Front cover of a steriliser's controls, carrying the instruments, with mains wiring behind it. Datum: centre of its front face, y up.

- Chassis behind: 117.4 × 583.4 mm outside, 1.2 mm sheet walls, front edges 3 mm behind the datum. A 3 mm sponge strip goes between them and the cover. The chassis is 67 mm deep, and its four corners are notched open by 2.4 mm over that whole depth. Its 2.2 mm pilot holes for the cover's screws lie 13 mm behind the datum, at y = -273, 0 and 273 in the long sides and x = 0 in the ends.
- Cabinet front: 25 mm behind the datum, with a 117.8 × 583.8 mm window to be covered.
- Gauge: 62 mm case, 68 mm bezel, at y = 237.
- Pressure switch and timer: 10 mm threaded bushes at y = 165 and 96, each with a 3 mm peg at x = 13 against turning. Torque up to 0.15 N m.
- Breaker: its 35.6 × 45 mm nose comes through at y = -179.
- A scale film of 112 × 576 mm is glued to the face, which must be flat there.
- Earth: a separate M5 × 12 stud, welded to the cover's back at x = -35, y = 20 after folding, takes its earth wire.
- Removable with tools; spills stay out.
- 1,500 a year.

This is a shallow tray, 120 × 586 × 25 mm, laser cut and folded from 1 mm 304. Inside it measures 118 × 584 mm, so it slips over the chassis with 0.3 mm a side. Its rim meets the cabinet front and overlaps the window by 1.1 mm all round.

The screws go through the walls, three in each long side and one in each end, 13 mm behind the face. That leaves the face free of heads for the film. The holes are 3.4 mm for 2.9 mm tapping screws.

The face presses the sponge from 3 to 2 mm against the chassis. This seals inside the cover's corners, which can then stay notched and unwelded, but only if the chassis's own corners are closed. Left open by 2.4 mm, they would let water that enters at a notch get behind the sponge and into the mains wiring. The chassis's designer is therefore asked to have its four corners filled with silicone sealant over their full 67 mm, flush with the front edges, and cured before the cover goes on. It must be a neutral-cure type, which gives off no acid to corrode the contacts.

Every opening is a little larger than what passes through it: 62.6 mm for the gauge, 10.4 mm for the bushes and 36.6 × 46 mm for the breaker. The peg holes are closer, 3.2 mm, because they keep each control in line with its scale. A peg sees only 150 N mm / 13 mm = 12 N.

The breaker's opening by itself would also let spills in: it leaves 0.5 mm open all round the nose, with mains terminals behind. A hinged IP55 breaker cover with a gasket therefore goes over it, and keeps them out while its lid is shut. Four M3 screws with lock nuts hold it, through 3.4 mm holes in the face at x = ±25 and y = -147 and -211. There the nuts lie above and below the breaker's nose, with 16 mm free behind the face. They are tightened before the face goes onto the chassis.

The breaker cover's designer is asked for a frame of 76 × 90 mm with these four holes and an opening as large as the face's, the screw heads under the lid, and 25 mm of room inside, since the toggle reaches 20 mm in front of the face. The film's designer is asked for the same four holes.

The model, in CadQuery:

```python
"""Control box."""

import cadquery as cq

CAB_T = 1
CLEAR_29 = 3.4
CLEAR_M3 = 3.4
BOX_W = 120
BOX_H = 586
BOX_D = 25
BOX_SCREWS, BOX_SCREW_D = (-273, 0, 273), 13
GAUGE_Y, PRESSURE_Y, TIMER_Y, BREAKER_Y = 237, 165, 96, -179
GAUGE_D = 62
BUSH_D = 10
PEG_X = 13
PEG_D = 3
PANEL_HOLES = [(GAUGE_Y, GAUGE_D + 0.6), (PRESSURE_Y, BUSH_D + 0.4), (TIMER_Y, BUSH_D + 0.4)]
MODULE = 17.8
NOSE_H = 45
BREAKER_WINDOW = (2 * MODULE + 1, NOSE_H + 1)
COVER_X, COVER_Y = 25, 32  # the breaker cover's screws, from the middle of the window


def folded(w, length, h, t):
    """Sheet folded into a channel along Y, with an inside radius of one thickness at each bend."""
    outer = (
        cq.Workplane("XY", origin=(0, 0, -h))
        .box(w, length, h, centered=(True, True, False))
        .edges("|Y and >Z")
        .fillet(2 * t)
    )
    inner = (
        cq.Workplane("XY", origin=(0, 0, -h))
        .box(w - 2 * t, length, h - t, centered=(True, True, False))
        .edges("|Y and >Z")
        .fillet(t)
    )
    return outer.cut(inner)


def tray(w, d, h, t):
    """Its face lies on z = 0 and its four walls hang down; the corners are notched."""
    sides = folded(w, d - 4 * t, h, t)
    ends = folded(d, w - 4 * t, h, t).rotate((0, 0, 0), (0, 0, 1), 90)
    return sides.union(ends)


BOX_HOLES = [
    *[(0, y, d) for y, d in PANEL_HOLES],
    *[(PEG_X, y, PEG_D + 0.2) for y in (PRESSURE_Y, TIMER_Y)],
    *[(x, BREAKER_Y + y, CLEAR_M3) for x in (-COVER_X, COVER_X) for y in (-COVER_Y, COVER_Y)],
]


def pierced(sheet, holes, depth=12):
    """The sheet with round holes (x, y, d) in its face."""
    for x, y, d in holes:
        sheet = sheet.cut(cq.Workplane("XY").center(x, y).circle(d / 2).extrude(depth / 2, both=True))
    return sheet


box = pierced(tray(BOX_W, BOX_H, BOX_D, CAB_T), BOX_HOLES)
box = box.cut(cq.Workplane("XY", origin=(0, BREAKER_Y, 0)).box(*BREAKER_WINDOW, 4 * CAB_T))

# The eight screws round the control box, through opposite walls
side_screws = (
    cq.Workplane("YZ")
    .pushPoints([(y, -BOX_SCREW_D) for y in BOX_SCREWS])
    .circle(CLEAR_29 / 2)
    .extrude(BOX_W / 2 + 2 * CAB_T, both=True)
)
end_screws = (
    cq.Workplane("XZ")
    .center(0, -BOX_SCREW_D)
    .circle(CLEAR_29 / 2)
    .extrude(BOX_H / 2 + 2 * CAB_T, both=True)
)

result = box.cut(side_screws).cut(end_screws)
```
